Between the deck and the top cover of a small drone stand five identical supports, which keep the electronics free from knocks.

- Cover's underside to deck's top: 28 mm.
- Both plates are 1.5 mm thick with 2.7 mm holes.
- M2.5 screws come in from both ends and reach 4.5 to 5 mm into the support.
- A 20 N knock from above may land on a single support.
- The screws are undone now and then for repairs, so the threads must last.
- The supports should add little mass.
- 7,500 a year.

Threads that are used again and again call for metal, and low mass for aluminium: 6061-T6 bar, turned to 4.5 mm diameter and 28 mm length.

Each end is tapped M2.5 to a depth of 6.5 mm, so a screw that reaches in 5 mm never runs out of thread. The drill goes 2 mm deeper to give the tap room. The middle stays solid.

The wall round the thread is (4.5 − 2.5) / 2 = 1 mm. A 20 N knock on the end face, less its 0.2 mm chamfer and the plate's 2.7 mm hole, presses on 7.5 mm²: under 3 MPa. The diameter is therefore set by the thread and not by the load.

Both ends are alike, so the post can't be fitted the wrong way round.

The part in CadQuery (millimetres):

```python
"""Post."""

import math
import cadquery as cq

POST_L = 28
THREAD = 2.5
THREAD_CORE = 2.05
POST_D = 4.5
POST_THREAD, POST_DRILLED = 6.5, 8.5
POST_EDGE = 0.2

post = cq.Workplane("XY").circle(POST_D / 2).extrude(POST_L).edges("%CIRCLE").chamfer(POST_EDGE)

point = THREAD_CORE / 2 / math.tan(math.radians(59))
bore = (
    cq.Workplane("XZ")
    .polyline([
        (0, 0),
        (THREAD / 2, 0),
        (THREAD / 2, POST_THREAD),
        (THREAD_CORE / 2, POST_THREAD),
        (THREAD_CORE / 2, POST_DRILLED),
        (0, POST_DRILLED + point),
    ])
    .close()
    .revolve(360, (0, 0, 0), (0, 1, 0))
)

result = post.cut(bore).cut(bore.rotate((0, 0, 0), (1, 0, 0), 180).translate((0, 0, POST_L)))
```
